Under a turning vial tray, something must catch spilled solvent, at least one 4 mL vial's worth, before it reaches the belt drive below. Heights are from the frame plate, radii from the tray's 8 mm spindle, which passes through. Three posts with M3 threads end at 25 mm, at (37, -13), (22, 32) and (-29, 27) (x right, y back). The drive reaches 20.5 mm up within 44 mm radius, and 13 mm outside it. The tray's skirt turns at 70.6 mm radius, 19 mm up, and its hub at 33 mm. The wall round the tray's own opening hangs as low as the skirt and reaches in to 47.5 mm radius. A wall behind stands at 75.6 mm radius. The open base's rim ends 15 mm up, outside 51 mm radius. A syringe carrier comes down through the edge on the radial line at 51.6° from x; it reaches in to 51.6 mm radius, 17.8 mm to the counter-clockwise side and 11.7 mm to the other. 600 a year.

Solvent drips decide the material: polypropylene resists most of them, and 30% of glass stiffens a wide, shallow moulding.

The middle is a platform of 46.5 mm radius that clears the drive and rests on the three posts. Round it runs a channel 10 mm deep, under the vials. Its floor lies 17 mm above the plate, 2 mm under the tray's skirt, and its outer wall keeps more than 2 mm from it. Its underside just meets the base's rim.

The syringe's opening would drain the channel, so it has a curb 1.2 mm high. Over some 9,000 mm² that holds about 10.8 mL, more than two full vials. The opening itself clears the carrier by at least 1.4 mm. Round the spindle a collar rises 5 mm above the platform and ends 1 mm under the hub, so liquid on the platform can't run down the shaft.

Walls are 2 mm, and all the tall faces have draft along the spindle, so the mould needs no slides.

CAD program (CadQuery, mm):

```python
"""Dish. The spindle's axis is the z axis, and the top of the frame plate lies at z = 41."""

import math
import cadquery as cq

base_top = 56
dish_r, dish_top, dish_wall, platform_r, collar_top = 75, 68, 2, 46.5, 73
dish_posts = [(37, -13), (22, 32), (-29, 27)]
needle_x, needle_y = 38, 48
gap_angle = math.degrees(math.atan2(needle_y, needle_x))
gap_sides, gap_root = (-14, 19.5), 49.5  # the opening that the syringe passes
clearance = {2: 2.4, 2.5: 2.9, 3: 3.4, 4: 4.5}


def level(z):
    """A level plane: sketched in x and y, facing up."""
    return cq.Workplane("XY", origin=(0, 0, z))


def syringe_gap(z, grow=0):
    """The opening in the edge of tray and dish that the syringe passes."""
    right, left = gap_sides[0] - grow, gap_sides[1] + grow
    root = gap_root - grow
    sketch = (
        cq.Sketch()
        .polygon([(root, right), (90, right), (90, left), (root, left), (root, right)])
        .vertices("<X")
        .fillet(6 + grow)
    )
    return level(z).transformed(rotate=(0, 0, gap_angle)).placeSketch(sketch)


dish_floor = base_top + dish_wall
dish_upper_face = [(dish_r - dish_wall, dish_top), (dish_r - dish_wall - 0.2, dish_floor), (platform_r, dish_floor), (platform_r - 0.4, dish_top), (7.2, dish_top), (7, collar_top), (5, collar_top)]

dish = (
    cq.Workplane("XZ")
    .polyline([(dish_r - 0.3, base_top), (dish_r, dish_top), *dish_upper_face, (5.2, dish_top - dish_wall),
               (platform_r - dish_wall - 0.3, dish_top - dish_wall), (platform_r - dish_wall, base_top)])
    .close()
    .revolve(360, (0, 0, 0), (0, 1, 0))
    .faces("<Z")
    .edges(cq.selectors.RadiusNthSelector(-1))
    .fillet(1)
)

# curb round the syringe's opening
curb = syringe_gap(dish_floor, dish_wall).extrude(1.2).intersect(level(dish_floor).circle(dish_r - 1).extrude(2))

result = (
    dish.union(curb)
    .cut(syringe_gap(base_top).extrude(dish_top - base_top, taper=1))
    .cut(level(dish_top).pushPoints(dish_posts).circle(clearance[3] / 2).extrude(-dish_wall))
)
```
